A pneumatic cylinder closes the jaws of a carton gripper. This part hangs it under the gripper's frame.

Measure y along the cylinder from the gripper's centre. Two cross beams of slot 8 profile, 40 wide, run at right angles to the cylinder at y = -98 and y = +98. The cylinder's body runs from y = -158 to y = +198, its axis 105 below the beams' undersides. An angle foot at each end holds the axis 85 below the foot's seat. Each foot extends 50 beyond the body and has two holes, 30 apart across the bar and 30 beyond the body's end.

The cylinder pushes with up to 1,180 N. It must come off without loosening the frame. 300 a year.

The heights leave 105 - 85 = 20 mm, so a flat bar 20 thick fits exactly. It is 456 long, which supports both feet over their full 50, and 50 wide, which leaves metal outside the paired screws.

Two M8 screws go up through the bar into slot nuts in each cross beam. The feet have M8 threads of their own, tapped right through the bar, so the cylinder can be taken off while the bar stays put.

The cylinder's push acts 95 below the bar's middle and bends it with at most 1,180 × 0.095 = 112 N m. At the pair of 9 mm holes 32 mm of width remain, a section modulus of 2,130 mm³. That gives 53 MPa, which 6061-T6 carries easily.

The part is sawn from stock flat bar and drilled and tapped in a jig. No face needs milling.

The model, in CadQuery:

```python
"""Cylinder bar. Y runs along it from its own middle, which lies at y = +20 from the gripper's centre; its top face, against the cross beams, is z = 0."""

import cadquery as cq

TOP_BEAM_Y = 98
JAW_OPEN = 490
JAW_STROKE = 250
CLEAR = {3: 3.4, 4: 4.5, 5: 5.5, 6: 6.6, 8: 9, 10: 11, 12: 13.5, 16: 17.5, 20: 22}

CYLINDER_BODY = 106 + JAW_STROKE
CYLINDER_NOSE = 37
COUPLING_LONG = 45
CYLINDER_Y = JAW_STROKE - JAW_OPEN + COUPLING_LONG + CYLINDER_NOSE + CYLINDER_BODY / 2
MOUNT_FOOT = 50
MOUNT_SCREW_AT = 30
CYLINDER_BAR, BAR_SCREWS = (50, CYLINDER_BODY + 2 * MOUNT_FOOT, 20), (-15, 15)  # it lies under both top beams, and carries the cylinder's two feet

beam_screws = [(x, s * TOP_BEAM_Y - CYLINDER_Y) for s in (-1, 1) for x in BAR_SCREWS]
foot_screws = [(x, s * (CYLINDER_BODY / 2 + MOUNT_SCREW_AT)) for s in (-1, 1) for x in BAR_SCREWS]

bar = (
    cq.Workplane("XY")
    .rect(CYLINDER_BAR[0], CYLINDER_BAR[1])
    .extrude(-CYLINDER_BAR[2])
    # clearance holes for M8
    .faces(">Z").workplane(origin=(0, 0, 0))
    .pushPoints(beam_screws)
    .hole(CLEAR[8])
    # M8, tapped through
    .faces(">Z").workplane(origin=(0, 0, 0))
    .pushPoints(foot_screws)
    .hole(8)
)

result = bar
```
